Three rails reach out from a machine's guard and frame a short tunnel round a roller lane; two of them also carry a shelf with a printer. The datum is the face of the guard's post, where an M8 screw, its head held in the post's slot, enters the rail's end. A 40 x 40 mm upright meets a lower and an upper rail, 600 mm out. A 40 x 40 mm cross rail meets both upper rails from the side, 540 mm out. Both have an M8 thread, 26 mm deep, in their ends. A plastic cap closes each rail's outer end, with an 8 mm peg pressed 10 mm into the thread there. Shelf and panes are fixed anywhere along the rails. The printer's share is 123 N, 310 mm out. The need is 45 a year.

The same rail can serve all three places, if it has both joints and is turned to suit. I saw it 620 mm long, flush with the upright's outer face, from 40 mm slotted profile. The slots take nuts for the shelf and the edges of the panes, so no further holes are needed.

Each end is tapped M8, 26 mm deep, the inner one for the post's screw and the outer one for the cap's peg. Two 9 mm holes cross the rail, one at 600 mm and one at 540 mm, in planes at right angles. Each is countersunk on the far side for an M8 x 60 screw, which leaves 20 mm in the neighbour's thread.

If one rail bore its share alone, the joint would see 123 × 0.31 = 38 Nm. Over half the profile's width that is 1,900 N in the screw, little for M8.

The model, in build123d:

```python
"""Tunnel rail. Drawn on end: the post's face is at z = 0, and the rail reaches out along Z."""

import math
from functools import cache
from build123d import *

UP, DOWN, LEFT, RIGHT, FRONT, BACK = (0, 0, 1), (0, 0, -1), (-1, 0, 0), (1, 0, 0), (0, -1, 0), (0, 1, 0)
CENTRE = [(0, 0)]
SIDES = (-1, 1)
CUT = Mode.SUBTRACT
CLEAR = {3: 3.4, 4: 4.5, 5: 5.5, 6: 6.6, 8: 9, 10: 11, 12: 13.5}
SUNK_HEAD = 2.24


def grid(us, vs):
    return [(u, v) for u in us for v in vs]


def corners(du, dv, u=0, v=0):
    return grid((u - du / 2, u + du / 2), (v - dv / 2, v + dv / 2))


def mirrored(half):
    """A whole outline from its half on the positive side."""
    return [*half, *[(-u, v) for u, v in reversed(half) if u]]


def plane_of(axis, a, b):
    return {"Z": Plane.XY.offset(min(a, b)), "X": Plane.YZ.offset(min(a, b)), "Y": Plane.XZ.offset(-max(a, b))}[axis]


def boss(d, a, b, points=CENTRE, axis="Z", mode=Mode.ADD):
    with BuildSketch(plane_of(axis, a, b)) as sketch:
        with Locations(*points):
            Circle(d / 2)
    extrude(sketch.sketch, abs(b - a), mode=mode)


def drill(d, a, b, points=CENTRE, axis="Z"):
    boss(d, a, b, points, axis, CUT)


def countersink(d, a, b, points=CENTRE, axis="Z"):
    """A hole from a to b for an ISO 10642 screw."""
    drill(CLEAR[d], a, b, points, axis)
    with Locations(*spots(points, a, tuple(math.copysign(name == axis, b - a) for name in "XYZ"))):
        Cone(SUNK_HEAD * d / 2, d / 2, (SUNK_HEAD - 1) * d / 2, align=(Align.CENTER, Align.CENTER, Align.MIN), mode=CUT)


def at(x=0, y=0, z=0, up=UP, across=None):
    """A place whose Z points along up and whose X points along across."""
    return Plane((x, y, z), x_dir=across or (BACK if up[0] else RIGHT), z_dir=up).location


def spots(points, level, up=UP, across=None):
    """Places on the face at level that looks toward up."""
    return [at(*((level, u, v) if up[0] else (u, level, v) if up[1] else (u, v, level)), up, across) for u, v in points]


def within(*levels):
    """Every combination of places, each given in the one before."""
    places = [Location()]
    for level in levels:
        places = [outer * inner for outer in places for inner in (level if isinstance(level, list) else [level])]
    return places


PROFILE, HALF = 40, 20
SLOT, LIP, SLOT_DEPTH, CORE = 8.2, 4.5, 12.5, 6.8
CORE_THREAD, KEY_HOLE = 26, 7
LENGTH, DEPTH, HEIGHT = 4100, 2500, 2100
FRONT_X = (HALF, 1560, 2590, 3360, LENGTH - HALF)
REAR_X = (HALF, 1280, 2540, 3310, LENGTH - HALF)
SIDE_Y = (HALF, 620, 1220, DEPTH - HALF)
LOW_Z, GATE_Z, MID_Z, LINTEL_Z, TOP_Z = 210, 900, 1030, 1250, HEIGHT - HALF
RIDGE_Y, TIE_X, TIE_STAGGER = 1280, (1050, 1980, 3040), 50
DOOR_GAP, DOOR_BOTTOM, DOOR_TOP = 5, 195, 2055
LINE_Y, LANE_Y, CHAIN_TOP = 920, 320, 1140
CONVEYOR_X, CONVEYOR_LEG_X = (95, 4040), (400, 2625, 3700)
CLEAR_WIDTH, LANE_WIDTH = 470, 480
BEAM_TOP = CHAIN_TOP - 48
BEAM_Y, BEAM_FACE = CLEAR_WIDTH / 2 + HALF, CLEAR_WIDTH / 2 + PROFILE
BEAM_SLOTS = (BEAM_TOP - 3 * HALF, BEAM_TOP - HALF)
LANE_X, LANE_Z, LANE_SLOPE = 3425, 1098, 3.2
STAND_X, STAND_Y = (3773, 4717), LANE_WIDTH / 2 - HALF
TUNNEL_LENGTH, TUNNEL_SILL_Z = 620, 995
EXIT_X, EXIT_Y, EXIT_Z = (4170, 4625, 4905), LANE_WIDTH / 2 + HALF, (1170, 1240)
PORTAL_X, PORTAL_Y, PORTAL_REAR_Y = (3160, 3835), LINE_Y - BEAM_FACE - HALF, LINE_Y + BEAM_FACE + HALF
PORTAL_LOW, PORTAL_HIGH, HANGER_X, TRANSFER_X, TRANSFER_FRONT = 1817, 1960, 3420, 3612, 170
BRACE_RUN = 220


def lane_height(x):
    return LANE_Z - (x - LANE_X) * math.tan(math.radians(LANE_SLOPE))


def wall_bays(posts):
    """Each bay's place and clear width: X runs along the wall from the first post's face, and Y points into the cell."""
    spans = [(Vector(*a), Vector(*b) - Vector(*a)) for a, b in zip(posts, posts[1:])]
    return [(at(*(a + run.normalized() * HALF), across=tuple(run)), round(run.length) - PROFILE) for a, run in spans]


FRONT_BAYS = wall_bays(grid(FRONT_X, [HALF]))
RIGHT_BAYS = wall_bays(grid([LENGTH - HALF], SIDE_Y))
REAR_BAYS = wall_bays(grid(REAR_X[::-1], [DEPTH - HALF]))
LEFT_BAYS = wall_bays(grid([HALF], SIDE_Y[::-1]))
(LONG_BAY, LONG), (FRONT_DOOR, FRONT_DOOR_W), (_, MEDIUM), (SIGN_BAY, SIGN_BAY_W) = FRONT_BAYS
(REAR_DOOR, REAR_DOOR_W), NARROW, WIDE = REAR_BAYS[2], RIGHT_BAYS[0][1], RIGHT_BAYS[2][1]
MEDIUM_BAYS = [FRONT_BAYS[2][0], REAR_BAYS[0][0], REAR_BAYS[1][0]]
WIDE_BAYS = [RIGHT_BAYS[2][0], REAR_BAYS[3][0], LEFT_BAYS[0][0]]
GATE_BAYS, INLET_BAY, NARROW_BAY = [RIGHT_BAYS[0][0], RIGHT_BAYS[1][0]], LEFT_BAYS[1][0], LEFT_BAYS[2][0]


def rails(bays, *heights, start=0):
    return within(bays, [at(start, 0, z, RIGHT) for z in heights])


def stiles(door, width):
    return within(door, spots(grid((DOOR_GAP + HALF, width - DOOR_GAP - HALF), [0]), DOOR_BOTTOM))


DOOR_RAIL_Z, DOOR_INSET = (DOOR_BOTTOM + HALF, MID_Z, DOOR_TOP - HALF), DOOR_GAP + PROFILE
BEAM_YS, EXIT_YS, STAND_YS = ([y + s * half for s in SIDES] for y, half in ((LINE_Y, BEAM_Y), (LINE_Y, EXIT_Y), (LANE_Y, STAND_Y)))
STRUTS = {
    "Corner post": (1, HEIGHT, spots(grid(FRONT_X[::4], SIDE_Y[::3]), 0)),
    "Wall post": (1, HEIGHT - PROFILE, spots(grid(FRONT_X[1:4], SIDE_Y[:1]) + grid(REAR_X[1:4], SIDE_Y[3:]), 0)),
    "Gate post": (1, HEIGHT - PROFILE, spots(grid(FRONT_X[::4], SIDE_Y[1:3]), 0)),
    "Long rail": (1, LONG, rails(LONG_BAY, LOW_Z)),
    "Mullion rail": (1, LONG, rails(LONG_BAY, MID_Z)),
    "Mullion": (1, TOP_Z - MID_Z - PROFILE, [LONG_BAY * Pos(LONG / 2, 0, MID_Z + HALF)]),
    "Wide rail": (1, WIDE, rails(WIDE_BAYS, LOW_Z) + rails(WIDE_BAYS, MID_Z)),
    "Medium rail": (1, MEDIUM, rails(MEDIUM_BAYS, LOW_Z) + rails(MEDIUM_BAYS, MID_Z)),
    "Sign bay rail": (1, SIGN_BAY_W, rails(SIGN_BAY, LOW_Z, MID_Z)),
    "Narrow rail": (1, NARROW, rails([*GATE_BAYS, INLET_BAY, NARROW_BAY], LOW_Z) + rails(GATE_BAYS, GATE_Z) + rails([INLET_BAY, NARROW_BAY], MID_Z)
                    + [at(LENGTH + TUNNEL_LENGTH - 2 * PROFILE, PROFILE, LINTEL_Z, BACK)] + rails([*GATE_BAYS, INLET_BAY], LINTEL_Z)),
    "Front top rail": (1, LENGTH - 2 * PROFILE, [at(PROFILE, HALF, TOP_Z, RIGHT)]),
    "Rear top rail": (1, LENGTH - 2 * PROFILE, [at(PROFILE, DEPTH - HALF, TOP_Z, RIGHT)]),
    "Left top rail": (1, DEPTH - 2 * PROFILE, [at(HALF, PROFILE, TOP_Z, BACK)]),
    "Right top rail": (1, DEPTH - 2 * PROFILE, [at(LENGTH - HALF, PROFILE, TOP_Z, BACK)]),
    "Ridge tie": (1, LENGTH - 2 * PROFILE, [at(PROFILE, RIDGE_Y, TOP_Z, RIGHT)]),
    "Front roof tie": (1, RIDGE_Y - 3 * HALF, [at(x, PROFILE, TOP_Z, BACK) for x in TIE_X]),
    "Rear roof tie": (1, DEPTH - RIDGE_Y - 3 * HALF, [at(x - TIE_STAGGER, RIDGE_Y + HALF, TOP_Z, BACK) for x in TIE_X]),
    "Short roof tie": (1, LENGTH - TIE_X[2] - 3 * HALF, [at(TIE_X[2] + HALF, SIDE_Y[1] - TIE_STAGGER, TOP_Z, RIGHT)]),
    "Door stile": (1, DOOR_TOP - DOOR_BOTTOM, stiles(FRONT_DOOR, FRONT_DOOR_W) + stiles(REAR_DOOR, REAR_DOOR_W)),
    "Front door rail": (1, FRONT_DOOR_W - 2 * DOOR_INSET, rails(FRONT_DOOR, *DOOR_RAIL_Z, start=DOOR_INSET)),
    "Rear door rail": (1, REAR_DOOR_W - 2 * DOOR_INSET, rails(REAR_DOOR, *DOOR_RAIL_Z, start=DOOR_INSET)),
    "Tunnel rail": (1, TUNNEL_LENGTH, [at(LENGTH, HALF, TUNNEL_SILL_Z, RIGHT, FRONT), at(LENGTH, HALF, LINTEL_Z, RIGHT), at(LENGTH, SIDE_Y[1], LINTEL_Z, RIGHT, FRONT)]),
    "Tunnel upright": (1, LINTEL_Z - TUNNEL_SILL_Z - PROFILE, [at(LENGTH + TUNNEL_LENGTH - HALF, HALF, TUNNEL_SILL_Z + HALF)]),
    "Exit post": (1, EXIT_Z[1] + HALF, spots(grid(EXIT_X[:1], EXIT_YS), 0)),
    "Exit leg": (1, EXIT_Z[0] - HALF, spots(grid(EXIT_X[1:2], EXIT_YS), 0)),
    "Exit upright": (1, EXIT_Z[1] - EXIT_Z[0] + PROFILE, spots(grid(EXIT_X[2:], EXIT_YS), EXIT_Z[0] - HALF)),
    "Exit rail": (1, EXIT_X[2] - EXIT_X[0] - PROFILE, [at(EXIT_X[0] + HALF, y, z, RIGHT) for z in EXIT_Z for y in EXIT_YS]),
    "Exit tie": (1, LANE_WIDTH, [at(x, EXIT_YS[0] + HALF, EXIT_Z[1], BACK) for x in EXIT_X[::2]]),
    "Conveyor leg": (1, BEAM_TOP - 2 * PROFILE, spots(grid(CONVEYOR_LEG_X, BEAM_YS), 0)),
    "Conveyor tie": (1, CLEAR_WIDTH, [at(x, BEAM_YS[0] + HALF, 450, BACK) for x in CONVEYOR_LEG_X]),
    "Conveyor beam": (2, CONVEYOR_X[1] - CONVEYOR_X[0], [at(CONVEYOR_X[0], y, BEAM_TOP - PROFILE, RIGHT, UP) for y in BEAM_YS]),
    "Inner stand leg": (2, round(lane_height(STAND_X[0])) - 105, spots(grid(STAND_X[:1], STAND_YS), 0)),
    "Outer stand leg": (2, round(lane_height(STAND_X[1])) - 105, spots(grid(STAND_X[1:], STAND_YS), 0)),
    "Stand tie": (2, LANE_WIDTH - 2 * PROFILE, [at(x, STAND_YS[0] + HALF, 530, BACK) for x in STAND_X]),
    "Portal post": (2, PORTAL_LOW, [at(TRANSFER_X, PORTAL_REAR_Y), at(PORTAL_X[0], PORTAL_Y)]),
    "Tall portal post": (2, PORTAL_HIGH, [at(PORTAL_X[1], PORTAL_Y)]),
    "Portal beam": (1, TRANSFER_X - PORTAL_X[0] + 2 * PROFILE, [at(PORTAL_X[0] - PROFILE, PORTAL_Y, PORTAL_LOW + HALF, RIGHT)]),
    "Portal hanger": (2, PORTAL_HIGH - PORTAL_LOW - PROFILE, [at(HANGER_X, PORTAL_Y, PORTAL_LOW + PROFILE)]),
    "Portal top beam": (1, PORTAL_X[1] - HANGER_X + 2 * PROFILE, [at(HANGER_X - PROFILE, PORTAL_Y, PORTAL_HIGH + HALF, RIGHT)]),
    "Portal stay": (1, BRACE_RUN + 60, [at(TRANSFER_X - PROFILE, PORTAL_REAR_Y, BEAM_SLOTS[0], LEFT)]),
    "Transfer carrier": (2, PORTAL_REAR_Y - HALF - TRANSFER_FRONT, [at(TRANSFER_X, TRANSFER_FRONT, PORTAL_LOW - HALF, BACK)]),
}


def cores(cells):
    return [((2 * k + 1 - cells) * HALF, 0) for k in range(cells)]


@cache
def strut_boxes():
    """Each strut's name and number, with the box that it fills."""
    ends = lambda cells, length, place: zip((place * Pos(-cells * HALF, -HALF, 0)).position, (place * Pos(cells * HALF, HALF, length)).position)
    return [(name, k, [sorted(pair) for pair in ends(cells, length, place)]) for name, (cells, length, places) in STRUTS.items() for k, place in enumerate(places)]


def strut_at(place, z):
    """The strut that lies z along a place's axis."""
    point = tuple((place * Pos(0, 0, z)).position)
    return next(((name, k) for name, k, box in strut_boxes() if all(lo < v < hi for v, (lo, hi) in zip(point, box))), None)


@cache
def butt_joints():
    """Wherever a core ends on another strut: that strut, the place on its face, and whether the screw's head slides down its slot."""
    joints = []
    for cells, length, places in STRUTS.values():
        for end in within(places, spots(cores(cells), 0, DOWN) + spots(cores(cells), length)):
            if host := strut_at(end, 1):
                joints.append((*host, end, Plane(STRUTS[host[0]][2][host[1]]).z_dir.Z > 0.5))
    return joints


def cross_holes(name):
    """The joints on a strut's faces, in its own coordinates: point, way into the strut, and whether only a key passes."""
    planes = [(Plane(STRUTS[name][2][k].inverse() * end), slid) for host, k, end, slid in butt_joints() if host == name]
    return sorted({(tuple(round(v, 1) + 0 for v in p.origin), tuple(round(v) for v in p.z_dir), slid) for p, slid in planes})


@cache
def strut_section(cells):
    groove = mirrored([(SLOT / 2, 1), (SLOT / 2, -LIP), (10, -LIP), (10, -7), (4.5, -SLOT_DEPTH)])[::-1]
    faces = [Pos(x, s * HALF) * Rot(0, 0, 90 - 90 * s) for x, _ in cores(cells) for s in SIDES] + [Pos(s * cells * HALF, 0) * Rot(0, 0, -90 * s) for s in SIDES]
    with BuildSketch() as section:
        RectangleRounded(cells * PROFILE, PROFILE, 3)
        with Locations(*faces):
            Polygon(*groove, align=None, mode=CUT)
        with Locations(*cores(cells)):
            Circle(CORE / 2, mode=CUT)
        with Locations(*corners(cells * PROFILE - 10, PROFILE - 10)):
            Rectangle(5, 5, mode=CUT)
        if cells == 2:
            Rectangle(14, 32, mode=CUT)
    return section.sketch


@cache
def strut(name):
    """A length of profile, tapped M8 at both ends, with a key hole or a countersunk bolt hole at each joint."""
    cells, length, _ = STRUTS[name]
    section = strut_section(cells)
    with BuildPart() as part:
        extrude(section, length)
        drill(8, 0, CORE_THREAD, cores(cells))
        drill(8, length - CORE_THREAD, length, cores(cells))
        for (x, y, z), way, slid in cross_holes(name):
            axis, face, point = ("X", x, (y, z)) if way[0] else ("Y", y, (x, z))
            if slid:
                drill(KEY_HOLE, -face, face, [point], axis)
            else:
                countersink(8, -face, face, [point], axis)
    return part.part


result = strut('Tunnel rail')
```
